Inside a 1.4 kg desk robot one frame joins wheels, arms, neck and skin. Datum: table z = 0, neck axis x = y = 0, front −y; mm.

- Belly bosses below, z 64: (±41, −56.5), (±33, −4).
- Wheel legs below, z 64: screws (±26.3, −29.5), (±26.3, −40.5). Each brings 8 N and 0.25 N m; motor and sensor leads pass up.
- Neck bracket on a face at y −12: screws x ±34, z 153.5 and 160; underside z 164.5. Its bearing tube, 31 across on the neck axis, hangs to z 151, and the screws under it to z 147. Lifting by the head pulls 31 N.
- Shell screws, from behind: (±76, 80), (±73.5, 112), (±56, 161.5) in x, z; front bosses end at y −20.
- Arm servos, 23 × 12 × 29: axes through (±76.6, 0, 148), rising 22° outward, ears 32.4 inboard.
- Arm bearings on y −12: (±57.9, 152.9), (±66.5, 131.5).
- Steady a 4 mm neck cable at z 135.
- 20,000 yearly.

Most neighbours want a face at y −12, so the frame is one upright plate there, 2 mm thick, with a level foot at z 64 for the belly and the wheel legs. Two gussets stiffen the corner where the wheels' load turns upward, and two shallow ribs further out stiffen the plate.

It is injection moulded in PC-ABS, because nearly every joint is a thread-forming screw and this blend resists cracking at bosses better than plain ABS. The mould opens front to back, and a slide forms the underside of the foot.

Six spacers, 6 mm long, reach the front shell, so one screw clamps both shells through the frame. Notched posts take the servos by their ears. Their screw holes slant by 22° and can't draw, so they are drilled in a jig. Two rests stand under the neck bracket. A fork grips the cable, and windows in plate and foot pass the leads.

The part in CadQuery (millimetres):

```python
"""Chassis."""

import math
import cadquery as cq

DRAFT = 0.6  # ribs, bosses and bores
ROOT_R = 0.9  # inside corners between walls
LARGE, SMALL = 2.5, 2.0  # thread-forming screws
WHEEL_X = 56
WHEEL_Y = -35
LEG_BACK = -33.5
LEG_SCREW_Y = 5.5
LEG_SCREW_Z = -29.7
LEAD_WINDOW, LEAD_WINDOW_Y = (23, 19), -38  # in the chassis' foot, for the leads of the front sensors
CHASSIS_Y, CHASSIS_T, FOOT_Z, FOOT_T = -12, 2, 64, 2.6
FOOT_HALF, FOOT_FRONT, FOOT_BACK = 47, -61, 2.5
FOOT_SCREWS = [(side * x, y) for side in (-1, 1) for x, y in ((41, -56.5), (33, -4))]
SHELL_SCREWS = [(side * x, z) for side in (-1, 1) for x, z in ((76, 80), (73.5, 112), (56, 161.5))]
SHELL_SPACER = 6
CHASSIS_GUSSETS, GUSSET_ROOT = [(side * x, top, reach) for side in (-1, 1) for x, top, reach in ((13.5, 141, 32), (60, 138, 8))], 0.6
CHASSIS_EDGE = [(74, FOOT_Z), (82, 73), (82, 98), (79.3, 116), (73.5, 141), (63.5, 160), (57, 167), (46, 167), (43, 164.5), (20, 164.5), (20, 142)]
SERVO_ENDS, SERVO_W, SERVO_HOLES, SERVO_EAR = (-17.5, 5.5), 12, (-20, 8), 2
CHEEK = 4
SHOULDER_X, SHOULDER_Z, SHOULDER_RISE = 76.6, 148, 22
SHOULDER_SERVO_Z = -32.4
BUSH_SCREWS = [(u, -15.5) for u in (-11.5, 11.5)]
NECK_Z = 166.5
NECK_PLATE = 2
HARNESS_D = 4
HARNESS_CLIP_Z = 135
NECK_SCREWS = [(side * 34, z) for side in (-1, 1) for z in (-6.5, -13)]
X, Y = cq.Vector(1, 0, 0), cq.Vector(0, 1, 0)
SIDES = (1, -1)  # the robot's left, its right


def tan(angle):
    return math.tan(math.radians(angle))


def polar(radius, angle):
    return radius * math.cos(math.radians(angle)), radius * math.sin(math.radians(angle))


def across(y):
    """The sketch plane at y: its x is X, its y is Z, and it looks forward."""
    return cq.Workplane("XZ", origin=(0, y, 0))


def both_sides(points):
    return [*points, *((-x, y) for x, y in reversed(points))]


def side_prism(points):
    """A profile of corners (y, z), right across the chassis."""
    return cq.Workplane("YZ", origin=(-99, 0, 0)).polyline(points).close().extrude(198)


def rod(at, way, d, length, draft):
    """A round post or bore, d across where it starts, that widens by its draft."""
    return cq.Solid.makeCone(d / 2, d / 2 + length * tan(draft), length, cq.Vector(at), way)


def rib(plane, x0, x1, y0, y1, length, draft=DRAFT):
    """A rib or pocket that starts as this rectangle and widens by its draft along the plane's normal."""
    grow, wide, high = length * tan(draft), abs(x1 - x0), abs(y1 - y0)
    corner = cq.Plane(plane.toWorldCoords((min(x0, x1), max(y0, y1), 0)), plane.xDir, plane.yDir * -1)
    return cq.Workplane(corner).wedge(wide, length, high, -grow, -grow, wide + grow, high + grow, centered=False)


def pilot(mouth, way, depth, screw=LARGE):
    """The moulded hole for a thread-forming screw."""
    return rod(mouth, way, 0.8 * screw + 0.05, depth, -DRAFT)


def rounded(wide, high, corner):
    return cq.Sketch().rect(wide, high).vertices().fillet(corner)


def shoulder_plane(side, along=0):
    c, s = polar(1, SHOULDER_RISE)
    axis = cq.Vector(side * c, 0, s)
    return cq.Plane(cq.Vector(side * SHOULDER_X, 0, SHOULDER_Z) + axis * along, (-side * s, 0, c), axis)


def foot_top(y):
    return FOOT_Z + FOOT_T - abs(y - CHASSIS_Y) * tan(DRAFT)


def servo_cheek(plane, root, back):
    """Two posts that take a servo's ears. The plane is the servo's; the posts rise from y = root, on the side given by its sign."""
    way = math.copysign(1, root)
    top = cq.Plane(plane.toWorldCoords((0, -way * back, 0)), plane.xDir, plane.yDir * way)
    posts = rib(top, SERVO_HOLES[0] - 3, SERVO_HOLES[1] + 3, way * (SERVO_EAR - 0.2), way * (SERVO_EAR + CHEEK), abs(root) + back)
    notch = cq.Plane(plane.toWorldCoords((0, way * (SERVO_W / 2 + 0.2), 0)), plane.xDir, plane.yDir * -way)
    ears = cq.Workplane(plane).workplane(offset=-SERVO_EAR).box(80, SERVO_W + 1, SERVO_EAR + 5, centered=(True, True, False))
    pilots = cq.Workplane(plane).pushPoints([(x, 0) for x in SERVO_HOLES]).circle(0.8 * SMALL / 2).extrude(-9)
    return posts.cut(rib(notch, SERVO_ENDS[0] - 0.1, SERVO_ENDS[1] + 0.1, -9, 9, 20)).cut(ears).cut(pilots)


def bush_screws():
    return [shoulder_plane(side).toWorldCoords((u, -side * CHASSIS_Y, s)) for side in SIDES for u, s in BUSH_SCREWS]


def leg_screws():
    return [(side * (WHEEL_X + LEG_SCREW_Z), WHEEL_Y + y) for side in SIDES for y in (-LEG_SCREW_Y, LEG_SCREW_Y)]


def foot_holes():
    below = cq.Workplane("XY", origin=(0, 0, FOOT_Z - 1))
    holes = below.pushPoints([*FOOT_SCREWS, *leg_screws()]).circle((LARGE + 0.3) / 2).extrude(3.7)
    slots = below.pushPoints([(side * (WHEEL_X + LEG_BACK), WHEEL_Y) for side in SIDES]).slot2D(12, 5.6).extrude(3.7)
    window = cq.Workplane("XY", origin=(0, LEAD_WINDOW_Y, FOOT_Z - 1)).placeSketch(rounded(*LEAD_WINDOW, 3)).extrude(3.7)
    return [holes, slots, window]


def chassis_foot():
    """Drafted both ways from the plate, on whose lower edge it is rooted."""
    front = CHASSIS_Y - CHASSIS_T
    foot = cq.Workplane("XY", origin=(0, CHASSIS_Y - CHASSIS_T / 2, FOOT_Z)).box(
        2 * FOOT_HALF + 4, CHASSIS_T, 2 * FOOT_T, centered=(True, True, False))
    for end in (FOOT_FRONT, FOOT_BACK):
        narrow = FOOT_HALF - abs(end - CHASSIS_Y) * tan(DRAFT)
        sections = [
            cq.Wire.makePolygon([cq.Vector(x, y, z) for x, z in both_sides([(half, FOOT_Z), (half, foot_top(y))])], close=True)
            for half, y in ((FOOT_HALF, CHASSIS_Y), (narrow, end))
        ]
        foot = foot.union(cq.Workplane(obj=cq.Solid.makeLoft(sections, True)))
    roots = [foot.edges(cq.selectors.NearestToPointSelector((0, y, foot_top(y)))).val() for y in (front, CHASSIS_Y)]
    return foot.newObject(roots).fillet(ROOT_R)


front = CHASSIS_Y - CHASSIS_T
bosses = [*((p.x, p.z) for p in bush_screws()), *((x, NECK_Z + z) for x, z in NECK_SCREWS)]

chassis = across(CHASSIS_Y).polyline(both_sides(CHASSIS_EDGE)).close().extrude(CHASSIS_T)
# cable window
chassis = chassis.cut(across(CHASSIS_Y).pushPoints([(0, 104)]).placeSketch(rounded(20, 52, 6)).extrude(CHASSIS_T))
chassis = chassis.cut(across(CHASSIS_Y).pushPoints([(-43, 96), (43, 96)]).placeSketch(rounded(26, 28, 6)).extrude(CHASSIS_T))

# gussets, and their roots
for x, top, reach in CHASSIS_GUSSETS:
    gusset = rib(cq.Plane((x, front - reach, 0), X, Y), -0.5, 0.5, -FOOT_Z - 1, -top, reach + 1)
    chassis = chassis.union(gusset.cut(side_prism(
        [(front - reach - 1, FOOT_Z + 2), (front - 7, FOOT_Z + 36), (front - 4, top + 2), (-60, top + 2)])))
    roots = [chassis.edges(cq.selectors.NearestToPointSelector((x + side, front, (FOOT_Z + top) / 2))).val() for side in SIDES]
    chassis = chassis.newObject(roots).fillet(GUSSET_ROOT)

chassis = chassis.union(chassis_foot())

# rests for the neck plate, and cheeks for the servos
for side in SIDES:
    rest = rib(cq.Plane((side * 22.5, 10, 0), X, Y * -1), -0.6, 0.6, NECK_Z - NECK_PLATE - 0.25, 148, 10 - CHASSIS_Y + 1)
    chassis = chassis.union(rest.cut(side_prism([(CHASSIS_Y + 2, 146), (11, 160), (11, 146)])))
    chassis = chassis.union(servo_cheek(shoulder_plane(side, SHOULDER_SERVO_Z), side * (1 - CHASSIS_Y), SERVO_W / 2))

# fork that grips the neck harness, so that its twist stays off the plug
fork = rib(cq.Plane((0, 5, HARNESS_CLIP_Z), X, Y * -1), -4.5, 4.5, -1, 1, 6 - CHASSIS_Y)
grip = cq.Workplane("XY", origin=(0, 4, HARNESS_CLIP_Z - 2)).slot2D(8 + HARNESS_D, HARNESS_D - 0.2, 90).extrude(4)
chassis = chassis.union(fork.cut(grip))

posts = [*(rod((x, front - SHELL_SPACER, z), Y, 6, SHELL_SPACER + 1, DRAFT) for x, z in SHELL_SCREWS),
         *(rod((x, front - 4.5, z), Y, 2.2 * LARGE, 5.5, DRAFT) for x, z in bosses)]
chassis = chassis.union(cq.Workplane("XY").newObject(posts))

bores = [*(rod((x, CHASSIS_Y, z), Y * -1, LARGE + 0.45, 9, -DRAFT) for x, z in SHELL_SCREWS),
         *(pilot((x, CHASSIS_Y, z), Y * -1, 7) for x, z in bosses)]
for bore in bores:
    chassis = chassis.cut(cq.Workplane(obj=bore))
for hole in foot_holes():
    chassis = chassis.cut(hole)

result = chassis
```
